- Links a robot's roll reducer to its wrist; its weight hangs on the shoulder and elbow drives.
- Datum: the reducer's output face and axis.
- Reducer: 170 mm spigot; twelve M10 screws on a 140 mm circle in three groups of four, 15° apart, coming through from behind. Its fixed case, 216 mm across, ends 10 mm behind the datum.
- Cable sleeve: 90 mm flange seated 10 mm ahead of the datum, four M4 on a 76 mm circle.
- Wrist: joint face 774 mm ahead; 150 mm spigot, twelve M10 on a 192 mm circle in four groups of three, 22° apart, centred at top, bottom and sides; an 8 mm locating pin at radius 99, 11° from straight down, to the right as seen from the reducer.
- Two cables and a 17 mm conduit run inside and take up ±200° of roll.
- Load: 2.4 kN m of bending at the datum at rest, 7.3 in an emergency stop; 2.9 kN m of twist.
- Two M8 points on top for hoses.
- Mastering gauge: a 6 mm hole on top, 7 mm ahead of the datum and 136 mm above the axis. Its partner in the elbow lies 88 mm behind the datum and 176 mm above the axis.
- 150 a year.

Weight this far out loads two other drives, so the tube is aluminium, A356 in the T6 state. A round section suits it because it rolls and is bent in every direction.

With 160 mm outside and a 13 mm wall, the section modulus is 204,000 mm³. Even the full 7.3 kN m gives 36 MPa, and the 134 mm bore leaves the cables room to twist.

Sand casting round a core forms the tube, both flanges and the two M8 bosses together. It is cast upright, then faced and bored at both ends on a lathe, which keeps the registers in line. Toward the reducer the tube swells into a 248 mm flange. A 220 mm recess there reaches 8 mm over the fixed case, with 2 mm of clearance.

Aluminium threads need length, so the M10 holes are tapped 27 mm deep at the root and 24 mm at the wrist. The spigot centres the wrist, and the pin sets its angle.

The part in build123d (millimetres):

```python
"""Forearm tube. X is the roll axis (J4), and Z points up. The datum, the reducer's output face, lies at x = -406, and the wrist toward -X."""

import math
from functools import cache
from typing import NamedTuple
from build123d import *

ADD = Mode.ADD
CUT = Mode.SUBTRACT
ELBOW_OFFSET = 230
STOCK = 3  # on the machined faces of castings
PITCH = {3: 0.5, 4: 0.7, 5: 0.8, 6: 1, 8: 1.25, 10: 1.5, 12: 1.75, 16: 2}
TAP_DRILL = {3: 2.5, 4: 3.3, 5: 4.2, 6: 5, 8: 6.8, 10: 8.5, 12: 10.2, 16: 14}


def polar(r, angle):
    return r * math.cos(math.radians(angle)), r * math.sin(math.radians(angle))


def circle_of(r, count, start=0):
    return tuple(polar(r, start + k * 360 / count) for k in range(count))


def groups_of(r, count, spread, start=0):
    return tuple(polar(r, start + k * 360 / count + a) for k in range(count) for a in spread)


def frame(origin, out, x=None):
    """A place whose z points along out."""
    return Plane(origin, x_dir=x or ((0, 1, 0) if abs(out[0]) > 0.9 else (1, 0, 0)), z_dir=out).location


def spots(place, points, z=0, flip=False):
    """Places of holes or screws, z pointing out of the metal."""
    return [place * Pos(x, y, z) * Rot(180 * flip, 0, 0) for x, y in points]


def outline(plane, points):
    """A polygon; a third number rounds its corner."""
    with BuildSketch(plane) as sketch:
        Polygon(*[p[:2] for p in points], align=None)
        for p in points:
            if len(p) > 2 and p[2]:
                fillet(sketch.vertices().sort_by_distance((p[0], p[1], 0))[0], p[2])
    return sketch.sketch


def prism(place, points, z0, z1, mode=ADD):
    plane = Plane(place).offset(z0)
    extrude(outline(plane, points), z1 - z0, dir=plane.z_dir, mode=mode)


def along_y(points, y0, y1, mode=ADD):
    prism(Plane.XZ.location, points, -y1, -y0, mode)


def spin(profile, place=Pos(), mode=ADD):
    """Revolves (radius, height) about the z of a place."""
    revolve(outline(Plane(place * Rot(90, 0, 0)), profile), Axis(place), mode=mode)


def about_x(y=0, z=0):
    return frame((0, y, z), (1, 0, 0))


class Seat(NamedTuple):
    """A machined face or bore: all within d is cut away from the floor (the place) up to height; inside hollow there is nothing to cut."""
    place: Location
    d: float
    height: float
    hollow: float = 0
    lead: float = 0  # chamfer at the mouth of a fit
    stud: float = 0  # diameter of a spigot that is left standing


class Holes(NamedTuple):
    """Like holes, drilled d to depth; tapped to thread_depth, or reamed."""
    places: list
    d: float
    depth: float
    thread: float = 0
    thread_depth: float = 0
    pitch: float = 0
    reamed: bool = False


def tapped(places, size, depth):
    return Holes(places, TAP_DRILL[size], depth + 3 * PITCH[size], size, depth, PITCH[size])


def reamed(places, d, depth):
    return Holes(places, d, depth, reamed=True)


def zero_hole(place):
    """One of a pair across a joint: the two pins of the mastering gauge enter only at the axis's mastering angle"""
    return reamed([place], 6, 8)


def cutter_shape(cut):
    """The room that one seat or hole leaves, about z."""
    if isinstance(cut, Seat):
        r, top = cut.d / 2, cut.height
        wall = [(r, top - cut.lead), (r + cut.lead, top)] if cut.lead else [(r, top)]
        profile = [(cut.stud / 2, 0), (r, 0), *wall, (cut.stud / 2, top)]
    else:
        r, mouth = cut.d / 2, (cut.thread or cut.d) / 2
        step = [(r, -cut.thread_depth), (mouth, -cut.thread_depth)] if cut.thread else []
        profile = [(0, -cut.depth - 0.6 * r), (r, -cut.depth), *step, (mouth, 1), (0, 1)]
    with BuildPart() as room:
        spin(profile)
    return room.part


def machine(cuts):
    """Cuts seats and holes from the piece that is being built."""
    seats = [cutter_shape(cut).moved(cut.place) for cut in cuts if isinstance(cut, Seat)]
    holes = [room.moved(p) for cut in cuts if isinstance(cut, Holes) for room in [cutter_shape(cut)] for p in cut.places]
    for rooms in filter(None, (seats, holes)):
        add(rooms, mode=CUT)


class Reducer(NamedTuple):
    """The case's mounting face lies at z = 0, its pilot behind it, and the carrier's face at z = face."""
    name: str
    ratio: float
    flange: float
    flange_length: float
    pilot: float
    pilot_length: float
    nose: float
    nose_length: float
    face: float
    bearing: tuple  # bore, outside and width of the two main bearings
    sun: float
    crank_circle: float
    case_bolts: tuple
    case_screw: int
    case_sink: float  # depth of the heads' counterbores; None where the flange is tapped
    carrier_bolts: tuple
    carrier_screw: int
    carrier_sink: float  # depth of the heads' counterbores where the screws pass through from behind; None where it is tapped
    spurs_at: float
    kg: float


R4 = Reducer("hollow cycloidal reducer size 120, long case with tapered roller main bearings, 36.75:1", 36.75, 254, 20, 216, 34, 216, 38, 48, (170, 202, 17), 70, 116,
             circle_of(116, 15, 48)[:12], 8, None, groups_of(70, 3, (-22.5, -7.5, 7.5, 22.5), 60), 10, 16, -33, 23)
J4_MOTOR_ANGLE = -6
J4_CASE = frame((-358, 0, ELBOW_OFFSET), (-1, 0, 0), (0, *polar(1, J4_MOTOR_ANGLE)))
NOSE_GAP = 2  # between the reducer's fixed case and the recess that turns round it
J4_ZERO = [Pos(-318, 0, 406), Pos(-413, 0, 136)]  # in the lugs of the elbow housing, whose z starts ELBOW_OFFSET lower, and of this tube
TUBE_ROOT, TUBE_END, TUBE_R, TUBE_WALL, WRIST_FLANGE_R, WRIST_SPIGOT = -388, -1180, 80, 13, 110, 150
J4_CARRIER = Pos(0, 0, -ELBOW_OFFSET) * J4_CASE * Pos(0, 0, R4.face)
TUBE_FACE = frame((TUBE_END, 0, 0), (-1, 0, 0))
DOWEL_ANGLE, DOWEL_DEPTH = 79, 16  # the spigot centres the wrist, and a diamond pin clocks it
WRIST_BOLTS, WRIST_DOWEL = groups_of(96, 4, (-22, 0, 22)), polar(99, DOWEL_ANGLE)
TUBE_BOSSES = [Pos(x, 0, 103) for x in (-655, -973)]
J4_SLEEVE = J4_CARRIER * Pos(0, 0, 10) * Rot(180, 0, 0)
J4_SLEEVE_FLANGE, J4_SLEEVE_BOLTS = 90, circle_of(38, 4, 45)
J4_NOSE = Seat(J4_CARRIER * Pos(0, 0, R4.nose_length + NOSE_GAP - R4.face) * Rot(180, 0, 0), R4.nose + 2 * NOSE_GAP, 10, 50)  # room for the J4 case


def tube_skin():
    with BuildPart() as tube:
        spin([(0, TUBE_ROOT + STOCK), (124, TUBE_ROOT + STOCK, 2), (123, -426, 2), (109, -427), (108, -440, 2), (89, -442, 14), (83, -588), (TUBE_R + 1, -590),
              (TUBE_R + 1, -610), (TUBE_R, -612), (TUBE_R, -1020),
              (85, -1024, 2), (85, -1046, 2), (TUBE_R + 1, -1049), (TUBE_R + 1, -1146, 8), (WRIST_FLANGE_R, -1149, 4), (WRIST_FLANGE_R, TUBE_END - STOCK),
              (0, TUBE_END - STOCK)], about_x())
        for place in TUBE_BOSSES:
            spin([(0, 0), (11, 0, 2), (13, -28), (0, -28)], place)
        along_y([(-424, 118), (-422, 136, 2), (-404, 136, 2), (-402, 118)], -7, 7)
    return tube.part


def tube_room():
    nose, carrier, sleeve = (place.position.X + STOCK for place in (J4_NOSE.place, J4_CARRIER, J4_SLEEVE))
    with BuildPart() as room:
        spin([(0, TUBE_ROOT + 10), (J4_NOSE.d / 2 - STOCK, TUBE_ROOT + 10), (J4_NOSE.d / 2 - STOCK, nose), (R4.bearing[0] / 2 - STOCK, nose),
              (R4.bearing[0] / 2 - STOCK, carrier), (J4_SLEEVE_FLANGE / 2 - STOCK, carrier),
              (J4_SLEEVE_FLANGE / 2 - STOCK, sleeve), (27, sleeve), (27, -432, 4), (TUBE_R - TUBE_WALL + 6, -452, 15), (TUBE_R - TUBE_WALL, -610),
              (TUBE_R - TUBE_WALL, TUBE_END - 10), (0, TUBE_END - 10)], about_x())
    return room.part


@cache
def tube_casting():
    with BuildPart() as tube:
        add(tube_skin())
        add(tube_room(), mode=CUT)
    return tube.part


TUBE_CUTS = [
    Seat(frame((TUBE_ROOT, 0, 0), (1, 0, 0)), 252, STOCK, 50),
    J4_NOSE,
    Seat(J4_CARRIER * Rot(180, 0, 0), R4.bearing[0], 8, 50, 1),
    Seat(J4_SLEEVE, J4_SLEEVE_FLANGE, 10, 50, 0.5),
    tapped(spots(J4_CARRIER, R4.carrier_bolts, 0, True), 10, 27),
    tapped(spots(J4_SLEEVE, J4_SLEEVE_BOLTS), 4, 10),
    Seat(TUBE_FACE, 2 * WRIST_FLANGE_R + 4, STOCK, 130),
    Seat(TUBE_FACE * Pos(0, 0, -7), WRIST_SPIGOT, 7, 130, 1),
    tapped(spots(TUBE_FACE, WRIST_BOLTS), 10, 24),
    reamed(spots(TUBE_FACE, [WRIST_DOWEL]), 8, DOWEL_DEPTH),
    tapped(TUBE_BOSSES, 8, 14),
    zero_hole(J4_ZERO[1]),
]

with BuildPart() as tube:
    add(tube_casting())
    machine(TUBE_CUTS)

result = tube.part
```
